A robot's wrist swings in a fork, and beside the pivot's round hub a slot of 6.5 mm stays open between wrist and fork. This small part narrows it just below the hub, so that a fingertip or wire is less easily drawn in there. Datum: the pivot's axis, on the wrist's flat side; x forward, z up.

- Hub on the fork: 26 mm radius. It turns against the wrist by ±130°.
- The fork's face is 6.5 mm from the wrist's side, and nothing may touch it.
- Above, another plate on the wrist ends at z = −25.
- M3 threads in the wrist at (4, −32) and (13, −32). They run through its wall, which is 3.3 and 6.6 mm thick there, into the bore of a gearhead. The gearhead itself stands 8 mm in from the wrist's side, and no screw may touch it.
- The wrist's side ends at z = −52.
- Knocks only. 400 a year.

The slot fixes the thickness: 5 mm leaves 1.5 mm to the fork. The edge toward the hub is an arc of 27.5 mm radius round the pivot, so the gap there is also 1.5 mm at every angle of the swing.

It is laser-cut from 5052-H32 sheet, then drilled and counterbored. Sheet of the right thickness needs no milling on its faces.

A screw head standing proud would strike the fork. The counterbores are therefore 6 mm wide and 3.2 mm deep, which sinks a 3 mm head by 0.2 mm and leaves 1.8 mm of metal under it. M3 × 8 screws then reach 6.2 mm into the wrist, and stop short of the gearhead. The outline keeps about as much metal round the counterbores, and ends at z = −37 with 4 mm corner radii. The top edge stops 0.4 mm below the plate above, so either part comes off alone.

The part in build123d (millimetres):

```python
"""Wrist lug."""

import math
from functools import cache
from typing import NamedTuple
from build123d import *

DRAFT = 1.2
PITCH = {2: 0.4, 2.5: 0.45, 3: 0.5, 4: 0.7, 5: 0.8}
CLEAR = {2.5: 2.9, 3: 3.4, 4: 4.5}
DRILL_POINT, SINK_D = 140, 6.72  # ISO 10642 M3 head
HEAD_ROOM = 3.2  # depth of an M3 counterbore
CHEEK_HUB_R = 26
LUG_GAP = 1.5
WRIST_LUG_T, WRIST_LUG_SCREWS, WRIST_LUG_OUTLINE = 5, [(4, -32), (13, -32)], [(-3, -25.4), (-1, -37, 4), (18, -37, 4), (21, -25.4)]
Z = Vector(0, 0, 1)


def lean(height, angle=DRAFT):
    return height * math.tan(math.radians(angle))


def outline(corners):
    """A polygon; a corner's third number is its radius."""
    points = [c[:2] for c in corners]
    if sum(a[0] * b[1] - a[1] * b[0] for a, b in zip(points, points[1:] + points[:1])) < 0:
        points.reverse()
    with BuildSketch() as sketch:
        Polygon(*points, align=None)
        for x, y, radius in (c for c in corners if len(c) == 3):
            fillet(sketch.vertices().sort_by_distance((x, y, 0))[0], radius)
    return sketch.sketch


def turned(profile):
    """A solid of revolution about z from (diameter, z) pairs."""
    with BuildPart() as body:
        revolve(Plane.XZ * outline([(p[0] / 2, *p[1:]) for p in profile]), Axis.Z)
    return body.part


class Drilling(NamedTuple):
    kind: str  # drill, tap, ream, spot (flat bottom) or sink (countersunk)
    at: tuple
    into: Vector
    d: float
    depth: float
    blind: bool = False

    core = property(lambda h: {"tap": h.d - PITCH.get(h.d, 0), "ream": round(h.d - 0.2, 1)}.get(h.kind, h.d))
    core_depth = property(lambda h: h.depth + {"tap": 3 * PITCH.get(h.d, 0), "ream": 1}.get(h.kind, 0))


def drill(holes):
    """Cuts a table of holes out of the part that is being built."""
    tools = []
    for h in holes:
        profile = [(0, 0), (SINK_D, 0), (h.d, (SINK_D - h.d) / 2)] if h.kind == "sink" else [(0, 0), (h.d, 0)]
        profile.append((h.d, h.depth))
        if h.blind:
            profile += [(h.core, h.depth), (h.core, h.core_depth), (0, h.core_depth + lean(h.core / 2, 90 - DRILL_POINT / 2))]
        else:
            profile.append((0, h.depth))
        tools.append(Plane(h.at, z_dir=h.into) * turned(profile))
    add(tools, mode=Mode.SUBTRACT)


def wrist_lug_outline():
    with BuildSketch() as sketch:
        add(outline(WRIST_LUG_OUTLINE))
        Circle(CHEEK_HUB_R + LUG_GAP, mode=Mode.SUBTRACT)
    return sketch.sketch


def wrist_lug_holes():
    return [Drilling(kind, (x, z, WRIST_LUG_T), -Z, d, depth) for kind, d, depth in (("spot", 6, HEAD_ROOM), ("drill", CLEAR[3], WRIST_LUG_T))
            for x, z in WRIST_LUG_SCREWS]


@cache
def make_wrist_lug():
    """Swings with the wrist round the fork's hub. Origin on the pivot's axis, on the wrist's side: x forward, y up (the brief's z), z out toward the fork."""
    with BuildPart() as lug:
        extrude(wrist_lug_outline(), WRIST_LUG_T)
        drill(wrist_lug_holes())
    return lug.part


result = make_wrist_lug()
```
